- Separates pure water or nitrogen from the actuator of a small valve, and moves with its stem.
- Datum: face of the valve block, z toward the actuator.
- Block: recess 39 mm across and 1.2 mm deep, with a 33 × 2 mm O-ring in its floor; 30 mm chamber below.
- Cover: clamps from z = 0, open inside 26 mm. It has a ring groove 35 to 39 mm across, 1.5 mm deep.
- Stem: an 8 mm collar, 2.4 mm long, between a rod end at z = -2 and a 14 mm head at z = -4.4, valve shut. An 8 × 1.5 mm O-ring must seal on the head.
- Stroke: 2 mm toward the actuator.
- Line pressure up to 2.8 bar, at room temperature.
- No metal or rubber dust in the medium.
- 160 a year.

PTFE suits pure water and flexes, but it creeps and does not seal well by itself. So I let O-rings seal and give the PTFE stiff edges. It is turned from rod; 160 a year would not pay for a mould.

The rim is 1.25 mm thick in a 1.2 mm recess, so it is always nipped. A tongue 1.5 mm high, from 35 to 39 mm, locks into the cover and stops the rim from creeping inward. The hub is 14 mm across and 2.4 mm thick, like the stem's collar. A recess 1.15 mm deep in its underside squeezes the small O-ring by almost a quarter.

Between 26 and 14 mm the web is only 0.5 mm thick. It is dished, and passes through flat at 1.25 mm of the 2 mm stroke. Its length then changes by about 2%. A web that starts flat would stretch by over 5%.

At 2.8 bar the web, with a mean diameter of 20 mm, lifts the stem with 88 N.

The model, in OpenSCAD:

```openscad
// Diaphragm. A thin dished web between a stiff hub and a tongued rim, which each seal on an O-ring. The bonnet backs it as far in as the web.

$fn = 96;

DIAPHRAGM = [39, 8];  // outer diameter, hole
DIAPHRAGM_T = 1.2;  // its rim, as clamped
DIAPHRAGM_HUB = 2.4;
DIAPHRAGM_SQUEEZE = 0.05;
HUB_GROOVE = [12, 1.15];  // in the hub, over the poppet: diameter, depth
WEB = [26, 14, 0.5];  // outer and inner diameter, thickness: 2.8 bar lifts the stem with 88 N
DISH = 2;  // the hub lies so far below the rim, and the web is flat at about half lift
TONGUE = [35, 1.5];  // on the rim, in a groove of the bonnet: inner diameter, height
eps = 0.01;

// A profile of [diameter, z], revolved about z.
module turned(profile) {
    rotate_extrude()
        polygon([for (p = profile) [p[0] / 2, p[1]]]);
}

d = DIAPHRAGM[0];
hole = DIAPHRAGM[1];
outer = WEB[0];
inner = WEB[1];
web = WEB[2];
tongue = TONGUE[0];
high = TONGUE[1];
t = DIAPHRAGM_T + DIAPHRAGM_SQUEEZE;
low = -DISH - DIAPHRAGM_HUB;

difference() {
    turned([
        [hole, -DISH], [inner, -DISH], [outer, web - t], [outer, 0],
        [tongue, 0], [tongue, high], [d, high], [d, -t],
        [outer, -t], [inner, -DISH - web], [inner, low], [hole, low]
    ]);
    translate([0, 0, low - eps])
        cylinder(d = HUB_GROOVE[0], h = HUB_GROOVE[1] + eps);
}
```
